A thermal camera module is put into its small plastic case from the front, through an opening that is larger than the module. Something has to hold it there and cover the gap.

- Datum: the lens axis, on the case's flat front face.
- Module: face 29 × 18 mm with 7 mm corner radii, flush with the case's face; 12 g.
- Opening in the case: 29.5 mm wide, reaching 9.3 mm above the axis and 10.1 mm below it.
- Lens: 10 mm in diameter, level with the module's face. Its view must stay free to 50 degrees off the axis.
- There is no room for screws in the face.
- It is seen from close by, and touched when cleaned.
- 3,000 are needed a year.

A thin frame, bonded to both module and case, does both jobs. I cut it by laser from 1 mm aluminium, tumble it to take off the burr and anodise it, so that it keeps its look when wiped.

Outside it measures 32 × 21 mm with 8.5 mm corners. It rests on the case by 1.2 mm at the sides and top. The opening sits low about the axis, so only 0.4 mm remains at the lower edge: enough to hide the gap, but little to glue.

The inner opening is 28 × 17 mm, so the frame overlaps the module's edge by 0.5 mm all round. Over a perimeter of 80 mm that is 40 mm² of bond for a weight of 0.12 N. Cleaning asks far more of it: the case has no stop behind the module, so a finger that presses it inward with 20 N pulls on this bond with 0.5 MPa. A two-part epoxy carries several times that; tape only 0.5 mm wide is not to be trusted with it.

The frame's inner edge passes 3.5 mm outside the lens at the nearest point and is 1 mm high. It cuts the view only beyond about 74 degrees.

CAD program (build123d, mm):

```python
"""Thermal bezel."""

from build123d import *

THERMAL_FACE = (29, 18, 7)
THERMAL_RIM = 1.5
CUT = Mode.SUBTRACT


def slab(size, radius, zs, about=(0, 0), plane=Plane.XY, mode=Mode.ADD, taper=0):
    """A prism with round corners between two heights over a plane; taper narrows it toward the second."""
    with BuildSketch(plane.offset(zs[0])) as outline:
        with Locations(about):
            RectangleRounded(*size, radius)
    extrude(outline.sketch, amount=zs[1] - zs[0], taper=taper, mode=mode)


face_w, face_h, face_r = THERMAL_FACE
with BuildPart() as bezel:
    slab((face_w + 2 * THERMAL_RIM, face_h + 2 * THERMAL_RIM), face_r + THERMAL_RIM, (0, 1))
    slab((face_w - 1, face_h - 1), face_r - 0.5, (0, 1), mode=CUT)

result = bezel.part
```
